Inside a bath mixer a sliding piece shuts either the upper outlet or the lower one. Heights are from mid-travel.

1. Seats: rings 14 mm across, facing each other at 12.64 mm above and below. Behind each lies a 12.5 mm guide bore, 8.6 mm deep.
2. Each seat is closed by a flat rubber washer, 15.5 mm outside, 9 mm hole, 3 mm thick, which this piece carries. At the end of travel it is pressed about 0.4 mm.
3. A 10 mm crank pin from the front moves it 2.3 mm each way, or 2.7 mm when forced. The pin's end stops 3.2 mm from the sliding axis.
4. The bore round its middle is 17 mm, but only its front is walled. Its sides and back open into the room that brings the water, which at the sides reaches as far as the seats.
5. Water at 10 bar and 80 °C holds it on a seat with 154 N. The open side must pass 75 mm² or more through the guide.
6. It may turn freely.

Make 20,000 a year.

Free turning makes this a round spool, turned from CW617N brass bar and alike at both ends.

A groove 10.1 mm wide takes the crank pin at any angle of the spool. Its 5.5 mm waist clears the pin's end by 0.45 mm. If the guides took none of the bending, the off-centre 154 N would put about 65 MPa in the waist.

The flanges are 16.5 mm across. Each washer lies on one, with its face 10.8 mm from the middle. It snaps over the stem's 12.2 mm rim onto a 9 mm land, so no screw is needed. At 2.3 mm of travel, less 0.05 mm of play at the pin, it is pressed 0.4 mm.

The stems run in the guides and stay at least 2.4 mm inside them. Three milled flutes leave three wings on each, with about 88 mm² between them for the water. At full forced travel a stem ends 0.7 mm short of its guide's floor.

CAD program (CadQuery, mm):

```python
"""Shuttle. A spool with a three-winged guide stem at each end; the water passes between the wings."""

import cadquery as cq

EDGE = 0.4  # broken edges
PIN_D = 10
SHUTTLE_D, SHUTTLE_WAIST, SHUTTLE_FLANGE, STEM_D, STEM_L, STEM_RIM = 16.5, 5.5, 7.8, 12.2, 7, 0.8
FLUTES, FLUTE_D, FLUTE_AT = 3, 12, 7.8
SEAT_WASHER = (15.5, 9, 3)
WASHER_TOP = SHUTTLE_FLANGE + SEAT_WASHER[2]


def flipped(side):
    return [(r, -h) for r, h in side[::-1]]


SHUTTLE_END, SHUTTLE_GROOVE = WASHER_TOP + STEM_L, PIN_D + 0.1
SHUTTLE_HALF = [(SHUTTLE_WAIST / 2, SHUTTLE_GROOVE / 2), (SHUTTLE_D / 2, SHUTTLE_GROOVE / 2), (SHUTTLE_D / 2, SHUTTLE_FLANGE), (SEAT_WASHER[1] / 2, SHUTTLE_FLANGE),
                (SEAT_WASHER[1] / 2, WASHER_TOP), (STEM_D / 2, WASHER_TOP), (STEM_D / 2, SHUTTLE_END - EDGE), (STEM_D / 2 - EDGE, SHUTTLE_END)]

shuttle = (
    cq.Workplane("XZ")
    .polyline([(0, -SHUTTLE_END)] + flipped(SHUTTLE_HALF) + SHUTTLE_HALF + [(0, SHUTTLE_END)])
    .close()
    .revolve(360, (0, 0, 0), (0, 1, 0))
)
for way in (1, -1):
    flutes = (
        cq.Workplane("XY", origin=(0, 0, way * (WASHER_TOP + STEM_RIM)))
        .polarArray(FLUTE_AT, 0, 360, FLUTES)
        .circle(FLUTE_D / 2)
        .extrude(way * STEM_L)
    )
    shuttle = shuttle.cut(flutes)

result = shuttle
```
